This trim frames the left drive wheel of a mobile robot and hides raw shell edges. Sizes are in mm on the shell's flat side, from the point at floor level below the axle; x runs forward and z up.

- Wheel: 190 across, centre at z=95, moving 9 up and down. It passes through the trim.
- Shell: 4 thick, with a wheel opening of radius 112 round the axle, open downward.
- Front and rear shell meet in a 2 wide seam at x=−141, which should be covered beside the wheel.
- The shell has 4 mm holes at (−126,64), (−120,205), (20,214), (130,64) and (240,62). No screw may show outside.
- A skirt begins at x=−153, a bumper at x=280.
- Keep 20 above the floor, and within 20 of the shell's face.
- People and rack legs brush against it.
- One for each robot, 300 a year.

At 300 a year I rout the arch from 15 mm black ABS plate. The colour goes right through, so scuffs stay black, and no mould is needed.

The wheel opening has a radius of 108 mm. It covers the shell's cut edge by 4 mm and still clears the wheel by about 4 mm at the top of its travel. The rear edge runs 11 mm past the middle of the seam, up to z=222, and stops 1 mm short of the skirt. The lower edge is 22 mm above the floor.

Screws come from inside the shell. Their 2.8 mm pilot holes are 11 mm deep, so 4 mm of plate stays whole on the outside.

The upper outer edge is rounded by 5 mm along the front, where people brush past. The front slopes down through two 100 mm radii to a low tail at x=257. A shallow step runs along the rear part of the top edge. People brush against the other outer edges too, and plain routing would leave them sharp. So those along the step, round the wheel opening, at both ends and along the bottom have a 0.5 mm chamfer. Only the short edges at the step's two ends and the front end of its top edge are drawn sharp: that edge curves down from x=11, and its chamfer fades out by x=21. From x=11 on, it is broken by the same 0.5 mm by hand, as the short edges are, with a scraper, before the arch is fitted.

The model, in CadQuery:

```python
"""Left arch, mirrored from the right one. In the result x runs forward, y down from floor level and z out from the shell's face, so the brief's height z is -y here."""

import cadquery as cq

SEAM_X = -141
TRIM_T, TRIM_Z, TRIM_TOP, TRIM_EDGE_R, TRIM_BREAK = 15, 22, 70, 5, 0.5
ARCH_R = 108
ARCH_TOP = 229
ARCH_END_X = 257
ARCH_LIP = 11
ARCH_BACK = SEAM_X - ARCH_LIP  # the lip covers the seam
ARCH = [(ARCH_BACK, TRIM_Z), (ARCH_END_X, TRIM_Z), (ARCH_END_X, TRIM_TOP), (168, TRIM_TOP), (66, ARCH_TOP), (ARCH_BACK, ARCH_TOP)]
ARCH_BEND_R = 100
ARCH_STEP, ARCH_STEP_X, ARCH_STEP_R, ARCH_COVE = 7, 32, 5, 4
TRIM_PILOT = 11
ARCH_SCREWS = ((-126, 64), (-120, 205), (20, 214), (130, 64), (240, 62))
WHEEL_D = 190
AXLE_Z = WHEEL_D / 2


def make_right_arch():
    arch = (
        cq.Workplane("XY")
        .polyline(ARCH)
        .close()
        .extrude(TRIM_T)
        .edges("|Z")
        .filter(lambda e: 0 < e.Center().x < ARCH_END_X - 1)
        .fillet(ARCH_BEND_R)
    )
    arch = (
        arch.faces(">Z")
        .edges()
        .filter(lambda e: e.BoundingBox().ymin > TRIM_Z + 1)
        .fillet(TRIM_EDGE_R)
    )
    arch = arch.cut(cq.Workplane("XY").slot2D(2 * (AXLE_Z + ARCH_R), 2 * ARCH_R, 90).extrude(TRIM_T))

    for front, floor in ((ARCH_STEP_X, ARCH_STEP), (SEAM_X, 0)):
        step = (
            cq.Workplane("XY", origin=(ARCH_BACK - 20, ARCH_TOP - ARCH_STEP, floor))
            .box(front - ARCH_BACK + 20, ARCH_STEP + 20, TRIM_T - floor, centered=False)
            .edges("|Z")
            .fillet(ARCH_STEP_R)
        )
        arch = arch.cut(step)
    arch = (
        arch.edges()
        .filter(
            lambda e: abs(e.Center().z - ARCH_STEP) < 0.05
            and SEAM_X + 1 < e.Center().x
            and ARCH_TOP - 10 < e.Center().y < ARCH_TOP - 3
        )
        .fillet(ARCH_COVE)
    )

    # People brush against these edges: bottom, both ends and wheel opening, then the step's two long ones, the top one only where it is straight. Its curved front end and the step's short ends are scraped by hand.
    arch = (
        arch.edges()
        .filter(
            lambda e: e.Center().z > 1
            and (e.BoundingBox().ymin < TRIM_Z + 1 or e.Center().x < ARCH_BACK + 1)
        )
        .chamfer(TRIM_BREAK)
    )
    for y, z in ((ARCH_TOP - ARCH_STEP, TRIM_T), (ARCH_TOP, ARCH_STEP)):
        wedge = (
            cq.Workplane("YZ", origin=(ARCH_BACK - TRIM_BREAK, 0, 0))
            .polyline([
                (y - 2 * TRIM_BREAK, z + TRIM_BREAK),
                (y + TRIM_BREAK, z - 2 * TRIM_BREAK),
                (y + TRIM_BREAK, z + TRIM_BREAK),
            ])
            .close()
            .extrude(ARCH_STEP_X - ARCH_STEP_R - ARCH_BACK)
        )
        arch = arch.cut(wedge)

    return arch.cut(cq.Workplane("XY").pushPoints(ARCH_SCREWS).circle(2.8 / 2).extrude(TRIM_PILOT))


result = make_right_arch().mirror("XZ")
```
